We need the adjusting screw for a cylinder's end cushion. It throttles trapped air, which may peak near 20 bar. All depths run from the cap's shelf along one stepped hole:

- 0 to 6.3 mm: smooth bore, 5 mm, with a short lead-in
- to 11.8 mm: thread M4 × 0.5
- to 13.3 mm: plain hole, 3.5 mm, where a 1.5 mm side hole brings the air at 12.8 mm
- beyond: the outlet, 2 mm, on the same axis

A 3 × 1.2 mm O-ring must seal towards the outside. A steel plate lies on the shelf with its edge 1.7 mm from the hole's axis, and it should keep the screw from coming right out. The fitter turns the screw with a small flat screwdriver past that edge. Two per drive, 8,000 a year.

Everything here is round and on one axis, so the needle is turned from brass C360, which cuts cleanly and runs well in an aluminium thread. Only the 1 mm screwdriver slot is milled.

The head is 4.9 mm across and sits 1 mm below the shelf. It can rise until it meets the plate, which is two turns of the 0.5 mm pitch. The O-ring's groove has a 3.15 mm root, so the 1.2 mm cord is squeezed to 0.93 mm. It stays in the smooth bore through those two turns. At 20 bar the air pushes with 2 × 19.6 = 39 N, little for 4 mm of thread.

Below the thread a 2.4 mm stem leaves room for air from the side hole. The tip tapers from 2.4 to 1 mm over 2.8 mm. It shuts the 2 mm outlet where the cone reaches that diameter, and opens it slowly as it rises.

The model, in CadQuery:

```python
"""Needle. z = 0 is the top of its head, 1 mm below the cap's shelf; the tip points to -Z, into the hole."""

import cadquery as cq

M4_FINE = (4, 0.5, 3.5)
NEEDLE_BORE = 5
NEEDLE_L, NEEDLE_HEAD_D, NEEDLE_HEAD_L = 14.3, NEEDLE_BORE - 0.1, 4.2
NEEDLE_GROOVE_D, NEEDLE_GROOVE_W, NEEDLE_GROOVE_Z = 3.15, 1.6, -2.4
NEEDLE_RELIEF_D, NEEDLE_THREAD_FROM, NEEDLE_THREAD_TO = 3.2, -5.4, -9.4
NEEDLE_STEM_D, NEEDLE_TIP_D, NEEDLE_CONE = 2.4, 1, 2.8
NEEDLE_SLOT_W, NEEDLE_SLOT = 1, 1


def turned(profile):
    """A solid of revolution about Z from (radius, z) corners."""
    return cq.Workplane("XZ").polyline(profile).close().revolve(360, (0, 0), (0, 1))


head, groove, relief, major, stem = (d / 2 for d in (NEEDLE_HEAD_D, NEEDLE_GROOVE_D, NEEDLE_RELIEF_D, M4_FINE[0], NEEDLE_STEM_D))
upper, lower = NEEDLE_GROOVE_Z + NEEDLE_GROOVE_W / 2, NEEDLE_GROOVE_Z - NEEDLE_GROOVE_W / 2
needle = turned([(0, 0), (head - 0.2, 0), (head, -0.2), (head, upper), (groove, upper), (groove, lower), (head, lower),
                 (head, -NEEDLE_HEAD_L), (relief, -NEEDLE_HEAD_L), (relief, NEEDLE_THREAD_FROM), (major, NEEDLE_THREAD_FROM),
                 (major, NEEDLE_THREAD_TO + major - relief), (relief, NEEDLE_THREAD_TO), (stem, NEEDLE_THREAD_TO),
                 (stem, NEEDLE_CONE - NEEDLE_L), (NEEDLE_TIP_D / 2, -NEEDLE_L), (0, -NEEDLE_L)])
slot = cq.Workplane("XY").rect(2 * NEEDLE_BORE, NEEDLE_SLOT_W).extrude(-NEEDLE_SLOT)

result = needle.cut(slot)
```
